A SAS drive has a second data port on the back of its tongue. This adapter does not use it, but seven springs must still be there and touch its pads lightly, at about 0.25 N each so that plugging stays easy. Measured with y from the tongue's front contact face and z from the housing's underside, the tongue's back can lie at y −1.30, and the tongue fills z 5.8 to 10.7 when home. The springs stand 0.8 mm apart in grooves 0.52 mm wide, whose backs lie at y −2.05 and which run straight up to z 2.7. A stopper clamps them up to z 1.8. Above, they have room from y −2.05 to −0.85, under a roof at z 10.35, but up to z 4.8 a rib on the stopper takes the part from y −1.42 on, and the free springs must clear it. A circuit board lies at z −1.25 and must not be touched. No current flows. The yearly need is 1.4 million.

With no current to carry, only the spring force counts. Phosphor bronze strip 0.25 mm thick, stamped in a progressive die, is enough, with just 0.38 µm of gold.

The nose stands at y −0.94, so a tongue whose back lies at y −1.30 bends it by about 0.36 mm. The free arm is 5.8 mm long and narrows from 0.42 to 0.25 mm. At a mean width of 0.335 mm it presses with 3 x 110,000 x 0.000436 x 0.36 / 5.8³ = 0.27 N. The tip turns away at 25 degrees, so the entering tongue slides over it.

The anchor fills its 0.52 mm groove up to z 2.6, a length that takes three pairs of barbs, each biting 0.04 mm a side. The tail is cropped 0.4 mm below the housing, which leaves 0.85 mm to the board, so it cannot touch a track.

The part in FreeCAD (millimetres):

```python
"""Secondary contact."""

from math import radians, tan

import FreeCAD as App
import Part
from FreeCAD import Vector

PITCH = 1.27
BARB_L, BITE = 0.4, 0.04  # barbs on the contacts
TAPER_Z = 6.8
BEND_Z = 0.1
BEND_RADII = 3
FINE = dict(t=0.25, tail=0.3, anchor=0.52, root=0.42, nose=0.25, barbs=3,
            tail_l=0.4, root_z=2.7, back=-2.05, knee=(-1.03, 8.6), lead=25, tip=-1.43)
PLUG_H = 4


def barbs(width, start, count):
    """Half outline (x, z) of saw teeth that ramp in toward +z."""
    return [(width / 2 + out, start + (2 * i + 1) * BARB_L + up) for i in range(count) for out, up in ((0, 0), (BITE, 0), (0, BARB_L))]


def spring(row):
    """A spring contact: centre line (y, z) from the tail's end, half outline (x, z), thickness and bend radius."""
    t, anchor, (knee_y, knee_z) = row["t"], row["anchor"], row["knee"]
    y = row["back"] + t / 2
    tip = (row["tip"], knee_z + abs(row["tip"] - knee_y) / tan(radians(row["lead"])))
    outline = [(row["tail"] / 2, 0), (anchor / 2, 0), *barbs(anchor, 0, row["barbs"]), (anchor / 2, row["root_z"] - BEND_Z),
               (row["root"] / 2, row["root_z"] + 2 * BEND_Z), (row["nose"] / 2, TAPER_Z)]
    return [(y, -row["tail_l"]), (y, row["root_z"] + BEND_Z), row["knee"], tip], outline, t, BEND_RADII * t


def strip_side(path, distance):
    """Path (y, z) moved sideways, to its left if distance is positive, with sharp corners."""
    points = [Vector(0, y, z) for y, z in path]
    steps = [(b - a).normalize() for a, b in zip(points, points[1:])]
    normals = [Vector(0, -s.z, s.y) for s in steps]
    return [p + (m + n) * (distance / (1 + m.dot(n)))
            for p, m, n in zip(points, [normals[0], *normals], [*normals, normals[-1]])]


def prism(points, direction):
    """A closed polygon extruded along direction, half of it to each side."""
    face = Part.Face(Part.makePolygon([*points, points[0]]))
    return face.extrude(direction).translated(direction * -0.5)


def formed_strip(path, outline, thickness, radius):
    """A strip bent along path (y, z) and trimmed to the half outline (x, z)."""
    half = [(outline[0][0], path[0][1] - thickness), *outline, (outline[-1][0], path[-1][1] + thickness)]
    left, right = strip_side(path, thickness / 2), strip_side(path, -thickness / 2)
    strip = prism([*left, *reversed(right)], Vector(PITCH, 0, 0))

    # the strip bends right at the root and left at the knee
    inside, outside = (right[1], left[2]), (left[1], right[2])
    for corners, r in ((inside, radius), (outside, radius + thickness)):
        edges = [e for e in strip.Edges if any(e.CenterOfMass.distanceToPoint(c) < 1e-4 for c in corners)]
        strip = strip.makeFillet(r, edges)

    trim = prism([Vector(x, 0, z) for x, z in [*half, *[(-x, z) for x, z in reversed(half)]]],
                 Vector(0, 2 * PLUG_H, 0))
    return strip.common(trim)


result = formed_strip(*spring(FINE))
Part.show(result)
```
